A hobby servo carries its model name on top, beside the output, where fingers and horns pass close by.
- It goes into a flat recess in a glass-filled PBT cover: 11.0 × 16.7 mm, 0.15 mm deep, corners of 0.3 mm radius.
- It must stay below the cover's surface, so that nothing catches its edge.
- It is placed by hand as the last step of assembly, 200,000 times a year, without a jig.
- It should stay legible and attached through handling with slightly greasy fingers, in dry rooms from 0 to 40 °C.

Paper would soak up grease, so this is self-adhesive polyester film, cut on a steel-rule die.

At 10.5 × 16.2 mm it leaves 0.25 mm all round in the recess. That is enough to place it by hand without riding up on the edge, and small enough for the recess to keep it straight. The film is 0.1 mm thick, so it lies 0.05 mm below the cover's surface.

The corners have a 0.7 mm radius, larger than the recess's 0.3 mm. They clear the recess's corners even when the label is a little off, and a round corner lifts less readily than a sharp one.

The part in build123d (millimetres):

```python
"""Label."""

from build123d import *

label_length = 10.5
label_width = 16.2
label_radius = 0.7
label_thickness = 0.1

with BuildPart() as label:
    with BuildSketch():
        RectangleRounded(label_length, label_width, label_radius)
    extrude(amount=label_thickness)

result = label.part
```
